Design the plate that holds one end of a combat robot's weapon shaft and carries the weapon motor. Two a year.

Datum: y to the rear, z up from the robot's underside. The plate stands between the rotor's end washer and the chassis wall, which are 6.1 mm apart. From y 42 to 72.5 the wall is open above z 8.5, which leaves room for the heads of the motor's screws.

- Shaft: 8 mm, at (-7, 57.5), pressing down with 1.5 kN.
- Motor: axis at (58.5, 24.5), M3 threads 9.5 mm above and below it and 8 mm before and behind. It must shift vertically to set a belt of 45 N a span.
- Chassis screws: M4 from outside at (7.5, 19), (7.5, 34), (34.5, 20). One M3 comes from below at y -10, where the floor plate's top is z 1.2.
- Chassis stop: y 71.5, z 18 to 31.
- Lid: underside at z 49.8, from y 43 back.
- Lock pin: 5 mm, at (23.5, 56).

Upside down, the robot stands on this plate and on 54 mm tyres centred at (104, 22.5). The rotor, 44.5 mm in radius, must clear the floor by 8 mm. Height limit: z 118.

All the interfaces lie in one plane, so this is a flat profile: 6 mm 7075-T6, laser cut, then drilled, reamed and tapped. It fills the 6.1 mm gap with 0.1 mm of play.

The shaft sits in a reamed bore with at least 7.5 mm of metal round it; 1,500 N over 8 × 5.7 mm is 33 MPa. Windows lighten the plate below. The leg nearest the shaft is 6.4 mm wide and takes about 1.1 kN, or 28 MPa. A tapped hole in the foot takes the screw from below.

A horn rises to z 106. Upside down, the line from its tip to the tyres passes 9.7 mm clear of the rotor.

An arm reaches back under the lid to the chassis stop. Four upright slots with 5 mm of travel hold the motor. An M3 thread runs down from the arm's top into the upper slot, where a jack screw pushes the motor's screw down. One turn lowers it by 0.5 mm, fine enough to set the belt.

The model, in build123d:

```python
"""Motor upright. The belt-side upright, outer face up; a plain upright holds the shaft's other end.

x here is the brief's y, and y is its z; z = 0 is the inner face, towards the rotor.
"""

import math
from build123d import *

M3, M3_CORE, M3_CLEAR = 3, 2.5, 3.4
M4 = 4
PLATE = 1.2
BODY_HEIGHT = 51
BODY_TOP = BODY_HEIGHT - PLATE
SKID_Y = -10  # the heads of the front screws underneath are the skids; this far forward the tyres carry 45% of the weight
SPIN_Y, SPIN_Z = -7, 57.5
SHAFT_D = 8
PULLEY_D = 41.3
UPRIGHT_T = 6
NOSE_R = 19
HORN, HORN_R, HORN_LEAN = (16, 100.5), 5.5, 8
THROAT_R, THROAT_ANGLE, TOE_ANGLE = 27.5, 218.5, -51
NECK, NECK_R = (17, 67), 6
SHOULDER = (42, 52.5)  # where the back dives under the lid
HORN_WINDOW, HORN_WINDOW_RADII = [(15.5, 100.5), (-14, 70.5), (10.5, 66)], [1.5, 3, 3]
LOCK_HOLE, LOCK_D = (23.5, 56), 5.2  # for the weapon lock: a 5 mm clevis pin with a clip, through both uprights and the tooth's window
RAIL_WINDOWS, RAIL_WINDOW_R, SCREW_EYE_D = [((-9.5, 7), (4.5, 42)), ((10.5, 6), (33, 49))], 5, 8.5  # opposite corners
FOOT_END = 39
UPRIGHT_SCREWS = [(7.5, 19), (7.5, 34), (34.5, 20)]  # M4, from the side bays
FOOT_HOLE = (SKID_Y, PLATE, UPRIGHT_T / 2)  # its mouth, on the upright
FOOT_THREAD, FOOT_DRILLED = 5, 6.5
SHAFT_LEAD_IN = 0.3
BELT_PITCH = 3
BELT_TEETH = 90
BELT_STRETCH = 1.0025  # about 45 N a span: 30 N for its own mass at 39 m/s, and the rest to pass 0.23 N m by friction
BELT_LAND = 0.38
BELT_TOOTH = [(0.3, 1.15), (0.65, 0.9), (0.85, 0.35), (1.1, 0)]
BELT_FALL = 26.7
MOTOR_TEETH = 36
SPIN_PITCH_R = PULLEY_D / 2 + BELT_TOOTH[0][1] + BELT_LAND
MOTOR_PITCH_R = MOTOR_TEETH * BELT_PITCH / math.tau
BELT_RUNS = BELT_PITCH * BELT_TEETH * BELT_STRETCH - math.pi * (SPIN_PITCH_R + MOTOR_PITCH_R)
BELT_CENTRES = (BELT_RUNS + math.sqrt(BELT_RUNS**2 - 8 * (SPIN_PITCH_R - MOTOR_PITCH_R) ** 2)) / 4
MOTOR_Y = SPIN_Y + BELT_CENTRES * math.cos(math.radians(BELT_FALL))
MOTOR_Z = SPIN_Z - BELT_CENTRES * math.sin(math.radians(BELT_FALL))
MOTOR_HOLES = [(0, 9.5), (0, -9.5), (8, 0), (-8, 0)]  # 4 x M3 at 19 and 16
TENSION_TRAVEL = 5
JACK_BOSS_W = 8
JACK_TOP = 44.5
JACK_TIP = MOTOR_Z + MOTOR_HOLES[0][1] + M3 / 2
ARM_END, ARM_FLAT, ARM_BOTTOM, ARM_ROOT, ARM_SHOULDER = 71.5, (18, 31), 7.5, 12, 39  # the motor upright's arm
ARM_WINDOW, ARM_WINDOW_R = [(FOOT_END, 18), (45.5, 16.5), (45.5, 30), (53.5, 34), (53.5, 39.5), (FOOT_END, 45.5)], 2
UP = (Align.CENTER, Align.CENTER, Align.MIN)
DOWN = (Align.CENTER, Align.CENTER, Align.MAX)


def polar(centre, r, angle):
    return centre[0] + r * math.cos(math.radians(angle)), centre[1] + r * math.sin(math.radians(angle))


def profile(points, radii=()):
    """A polygon, its corners rounded by the radii given."""
    with BuildSketch(mode=Mode.PRIVATE) as sketch:
        with BuildLine():
            Polyline(*points, close=True)
        make_face()
        for point, r in zip(points, radii):
            if r:
                fillet(sketch.vertices().sort_by_distance((*point, 0))[0], r)
    return sketch.sketch


def window(corners, r):
    """A rounded rectangle between two opposite corners."""
    (x0, y0), (x1, y1) = corners
    return profile([(x0, y0), (x1, y0), (x1, y1), (x0, y1)], [r] * 4)


MOTOR_SLOTS = [(MOTOR_Y + y, MOTOR_Z + z) for y, z in MOTOR_HOLES]


def upright_blank(tail, *windows):
    """The outline of an upright with its windows; tail is its rear end under the lid."""
    axis = (SPIN_Y, SPIN_Z)
    slope = math.degrees(math.atan2(HORN[1] - SPIN_Z, HORN[0] - SPIN_Y) + math.acos((NOSE_R - HORN_R) / math.dist(HORN, axis)))
    throat = polar(axis, NOSE_R + THROAT_R, THROAT_ANGLE)
    toe = polar(throat, THROAT_R, TOE_ANGLE)
    with BuildSketch(mode=Mode.PRIVATE) as blank:
        with BuildLine():
            horn = CenterArc(HORN, HORN_R, -HORN_LEAN, slope + HORN_LEAN)
            nose = CenterArc(axis, NOSE_R, slope, THROAT_ANGLE - slope)
            Line(horn @ 1, nose @ 0)
            CenterArc(throat, THROAT_R, TOE_ANGLE, THROAT_ANGLE - 180 - TOE_ANGLE)
            Polyline(toe, (toe[0], PLATE), (FOOT_END, PLATE), *tail, (SHOULDER[0], BODY_TOP), SHOULDER, NECK, horn @ 0)
        make_face()
        fillet(blank.vertices().sort_by_distance((*NECK, 0))[0], NECK_R)
        for cut in (profile(HORN_WINDOW, HORN_WINDOW_RADII), *[window(corners, RAIL_WINDOW_R) for corners in RAIL_WINDOWS], *windows):
            add(cut, mode=Mode.SUBTRACT)
        with Locations(*UPRIGHT_SCREWS):
            Circle(SCREW_EYE_D / 2)
    return blank.sketch


def motor_blank():
    front, rear = MOTOR_Y - JACK_BOSS_W / 2, MOTOR_Y + JACK_BOSS_W / 2
    arm = [(FOOT_END, ARM_ROOT), (front, ARM_BOTTOM), (rear, ARM_BOTTOM), *[(ARM_END, z) for z in ARM_FLAT], (rear, ARM_SHOULDER), (rear, JACK_TOP), (front, JACK_TOP)]
    return upright_blank(arm, profile(ARM_WINDOW, [ARM_WINDOW_R] * len(ARM_WINDOW)))


def upright(blank):
    """What both uprights have. The shaft enters each reamed bore from the top face."""
    with BuildPart(mode=Mode.PRIVATE) as plate:
        extrude(blank, amount=UPRIGHT_T, dir=(0, 0, 1))
        with Locations((SPIN_Y, SPIN_Z, UPRIGHT_T)):
            CounterSinkHole(SHAFT_D / 2, SHAFT_D / 2 + SHAFT_LEAD_IN, counter_sink_angle=90)
        with Locations(LOCK_HOLE):
            Hole(LOCK_D / 2)
        with Locations(*UPRIGHT_SCREWS):
            Hole(M4 / 2)
        with Locations(Pos(FOOT_HOLE) * Rot(-90, 0, 0)):
            Cylinder(M3 / 2, FOOT_THREAD, align=UP, mode=Mode.SUBTRACT)
            Cylinder(M3_CORE / 2, FOOT_DRILLED, align=UP, mode=Mode.SUBTRACT)
    return plate.part


JACK_HOLE, JACK_DEPTH = (MOTOR_Y, JACK_TOP, UPRIGHT_T / 2), JACK_TOP - JACK_TIP  # its mouth, on the upright

with BuildPart() as plate:
    add(upright(motor_blank()))
    with BuildSketch():
        with Locations(*MOTOR_SLOTS):
            SlotCenterToCenter(TENSION_TRAVEL, M3_CLEAR, rotation=90)
    extrude(amount=UPRIGHT_T, mode=Mode.SUBTRACT)
    with Locations(Pos(JACK_HOLE) * Rot(-90, 0, 0)):
        Cylinder(M3 / 2, JACK_DEPTH, align=DOWN, mode=Mode.SUBTRACT)

result = plate.part
```
